Closes a drone's battery case, and gives the user something to pull. Datum: bay floor under the drone's centre; x forward, z up; mm.

- Tray below: rim at z 9.8, x -30.8 to 19.55, 27.6 wide, narrowing by 0.6 a side over the front 7.5; side walls 1.0, front wall 1.2. The joint is permanent.
- The cell inside, 25 wide with its long edges rounded at 1.5, may swell up to z 9.8, as far forward as x 10.6.
- A contact socket, 9 wide, has its rear face at x 13.2 and its top at z 7.4. Blades push it rearward at each insertion.
- The bay's mouth is 11.0 high. Above it, two ribs at y ±6.9 to ±8.1 run lengthwise from z 11.05; between them there is room up to z 12.4.
- An upside-down battery must be stopped at the mouth.
- Pull to release: up to 12 N, rearward, by fingertip.
- Self-extinguishing material.
- 50,000 a year.

Fingertips need a loop to grip, and a separate strap would be one more part to fix. I mould the loop with the lid, in flame-retardant PC-ABS like other small cell housings. It reaches 6.2 mm behind the case and rises toward its tip. Its two bars, 1.4 mm wide and at least about 1.2 mm thick, carry 12 N at under 4 MPa of tension. The eye is only 4.1 mm long and at most 4.9 mm wide, too small for a fingertip to enter, so the loop is pinched between finger and thumb. At a friction of 0.4, less 0.05 for the loop's taper, that takes 12 / (2 × 0.35) = 17 N of squeeze, less than half of an adult's pinch. A nail hooked into the eye bends the end bar most: 12 N × 5.0 mm / 4 = 15 N·mm on 1.2 × 1.4² / 6 = 0.39 mm³ gives 38 MPa, below the material's yield of about 55 MPa.

The lid is 1 mm thick, so the case is 10.8 mm high. Two keys on top, 1.3 mm high at y ±6.05, run between the bay's ribs with 0.25 mm to spare. Turned over, the case measures 12.1 mm and can't enter the 11.0 mm mouth.

A spigot 0.3 mm deep centres the lid in the tray for ultrasonic welding. The weld needs a ridge to melt, since flat on flat the heat would spread over the whole rim and the joint would be patchy. So the lid's underside has one 0.2 mm high and 0.3 mm wide, along the middle of the tray's rim. The spigot still enters the tray by 0.1 mm before the ridge melts. A spigot 1.0 mm wide would press 0.13 mm into the edges of a fully swollen cell; this one is 0.6 mm wide and stays 0.18 mm above them. Inside, two stepped ribs reach down behind the socket and over it, with 0.15 mm of play. They are there to take the push of the blades, which would otherwise load the socket's solder joints. But those joints give far less than 0.15 mm, so with the play left open they would still carry the push. Before the lid goes on, the back of the socket therefore gets a drop of thick epoxy where each rib comes down. It fills the play without pressing on the joints and, once it has set after the welding, passes most of the push on to the ribs.

CAD program (CadQuery, mm):

```python
"""Battery lid. Here z counts from 10.3 mm below the bay's floor; x and y are as in the brief."""

import cadquery as cq

WALL = 1.0
DRAFT = 0.6
CORNER_R = WALL / 2  # inside the battery's case
PLAY = 0.1
Z = cq.Vector(0, 0, 1)
LATCH_PLAY = 0.15
DECK_TOP = 10.3
PACK_BACK, PACK_FRONT, PACK_Y, PACK_H, PACK_WALL = -30.8, 19.55, 13.8, 10.8, 1.0
PACK_NOSE = 1.2  # the thickness of the tray's front wall
PACK_TAPER = (7.5, 0.6)
PACK_TOP = DECK_TOP + PACK_H
LOOP_ROOT, LOOP_TIP, LOOP_BAR, LOOP_T = (-22.5, 5.3), (-37.0, 3.0), 1.4, 1.2
LOOP_RISE = 0.07
EARS, EAR_W, EAR_OUT = (-8.7, 0, 8.7), 4.4, 0.7
KEY_Y, KEY_T, KEY_H, KEY_BACK, KEY_NOSE = 6.05, 1.2, 1.3, -19.0, (6.0, 2.0)
GUARD_X, GUARD, GUARD_Z = 14.5, (7.4, 24.2, 0.8), 12.9  # the cell's protection board
PACK_SOCKET = (5.0, 9.0, 4.0)
SPIGOT_W = 0.6
RIDGE_W, RIDGE_TIP, RIDGE_H = 0.3, 0.05, 0.2  # it melts in the weld


def level(z):
    return cq.Workplane("XY", origin=(0, 0, z))


def whole(half):
    """A symmetric outline from its left half."""
    return [*((x, -y) for x, y in half), *reversed(half)]


def grown(outline, by):
    """The outline with every side moved outward."""
    corners = [cq.Vector(x, y, 0) for x, y in outline]
    normals = [(b - a).normalized().cross(Z) for a, b in zip(corners, corners[1:] + corners[:1])]
    moved = [p + (m + n) * (by / (1 + m.dot(n))) for p, m, n in zip(corners, normals[-1:] + normals, normals)]
    return [(p.x, p.y) for p in moved]


def pack_outline(inset):
    """The case narrows toward its nose; from the wall's inner face on, the front is set further in."""
    (long, inward), front = PACK_TAPER, PACK_FRONT - (PACK_NOSE - PACK_WALL) * (inset >= PACK_WALL)
    return grown(whole([(PACK_BACK, PACK_Y), (PACK_FRONT - long, PACK_Y), (front, PACK_Y - inward)]), -inset)


def pack_plan(inset):
    """The case's outline, with its four corners rounded."""
    outline = pack_outline(inset)
    return (
        cq.Sketch()
        .polygon([*outline, outline[0]])
        .vertices("<X or >X")
        .fillet(max(1.3 - inset, CORNER_R + PLAY))
    )


def loop_top(x):
    """The pull loop rises from the lid toward the tail."""
    return PACK_TOP + LOOP_RISE * (LOOP_ROOT[0] - x) + 0.3


underside = PACK_TOP - PACK_WALL

# The loop is as deep as the lid allows at its root, and thins toward its tip
tip = loop_top(LOOP_TIP[0]) - LOOP_T
far, near = 2 * LOOP_TIP[0] - PACK_BACK, LOOP_ROOT[0] + 2
side = (
    cq.Workplane("XZ")
    .polyline([
        (near, underside),
        (near, loop_top(near)),
        (far, loop_top(far)),
        (far, 2 * tip - underside),
        (PACK_BACK, underside),
    ])
    .close()
    .extrude(LOOP_ROOT[1] + 1, both=True)
)
outline = whole([LOOP_TIP, LOOP_ROOT])
eye = level(0).polyline(grown(outline, -LOOP_BAR)).close().extrude(30).edges("|Z and <X").fillet(0.8)
loop = (
    level(0)
    .polyline(outline)
    .close()
    .extrude(30)
    .edges("|Z and <X")
    .fillet(2)
    .cut(eye)
    .cut(level(0).center(LOOP_ROOT[0], 0).rect(2 * LOOP_BAR + 1, 2 * (LOOP_ROOT[1] - LOOP_BAR) - 0.6).extrude(30))
    .union(level(0).center(-28, 0).rect(2, 2 * LOOP_TIP[1] + 1).extrude(30))
    .intersect(side)
)

# The plate's top edge is bevelled by 0.4
bevel = (
    level(underside)
    .polyline(pack_outline(0.4 - PACK_WALL))
    .close()
    .workplane(offset=PACK_WALL)
    .polyline(pack_outline(0.4))
    .close()
    .loft(ruled=True)
)
lid = level(underside).placeSketch(pack_plan(0)).extrude(PACK_WALL).intersect(bevel).union(loop)

for y in EARS:
    ear = [
        (PACK_BACK + 0.5, y - EAR_W / 2 - 0.5),
        (PACK_BACK + 0.5, y + EAR_W / 2 + 0.5),
        (PACK_BACK - EAR_OUT, y + EAR_W / 2 - EAR_OUT),
        (PACK_BACK - EAR_OUT, y - EAR_W / 2 + EAR_OUT),
    ]
    lid = lid.union(level(underside).polyline(ear).close().extrude(PACK_WALL))

# A spigot locates it in the tray for welding; it is open at the rear, and narrow enough to clear the round edges of a swollen cell
inside = [(x if x > 0 else PACK_BACK, y) for x, y in pack_outline(PACK_WALL + PLAY + SPIGOT_W)]
spigot = (
    level(underside)
    .placeSketch(pack_plan(PACK_WALL + PLAY))
    .extrude(-0.3)
    .cut(level(0).polyline(inside).close().extrude(30))
)
lid = lid.union(spigot)


def ridge(way):
    """A ridge for the weld runs along the middle of the tray's rim; way is -1 for its outer flank, 1 for its inner one"""
    low, high = (pack_plan((PACK_WALL + way * width) / 2) for width in (RIDGE_TIP, RIDGE_W))
    return (
        level(underside - RIDGE_H)
        .placeSketch(low, high.moved(cq.Location(cq.Vector(0, 0, RIDGE_H))))
        .loft(ruled=True)
    )


lid = lid.union(ridge(-1).cut(ridge(1)))

# Two keys run between the bay's ribs; upside down, they make the pack too high for the bay's mouth
nose, (long, inward) = PACK_FRONT - 0.8, KEY_NOSE
flank = [(KEY_BACK, KEY_Y), (nose - long, KEY_Y), (nose, KEY_Y - inward)]
key = (
    level(PACK_TOP - 0.1)
    .polyline([*((x, y + KEY_T / 2) for x, y in flank), *((x, y - KEY_T / 2) for x, y in flank[::-1])])
    .close()
    .extrude(KEY_H + 0.1)
)
lid = lid.union(key).union(key.mirror("XZ"))

# Two stepped ribs keep the socket down and stand behind it, against the push of the blades; epoxy fills the play behind the socket
back = GUARD_X + GUARD[0] / 2 - PACK_SOCKET[0] - LATCH_PLAY
top = GUARD_Z + GUARD[2] + PACK_SOCKET[2] + LATCH_PLAY
rib = (
    level(underside)
    .center(back + 1, 3)
    .rect(5, 1.2)
    .extrude(-(underside - top + 1.8), taper=DRAFT)
    .cut(cq.Workplane("XY", origin=(back, 0, 0)).box(5, 5, top, centered=False))
)
lid = lid.union(rib).union(rib.mirror("XZ"))

result = lid
```
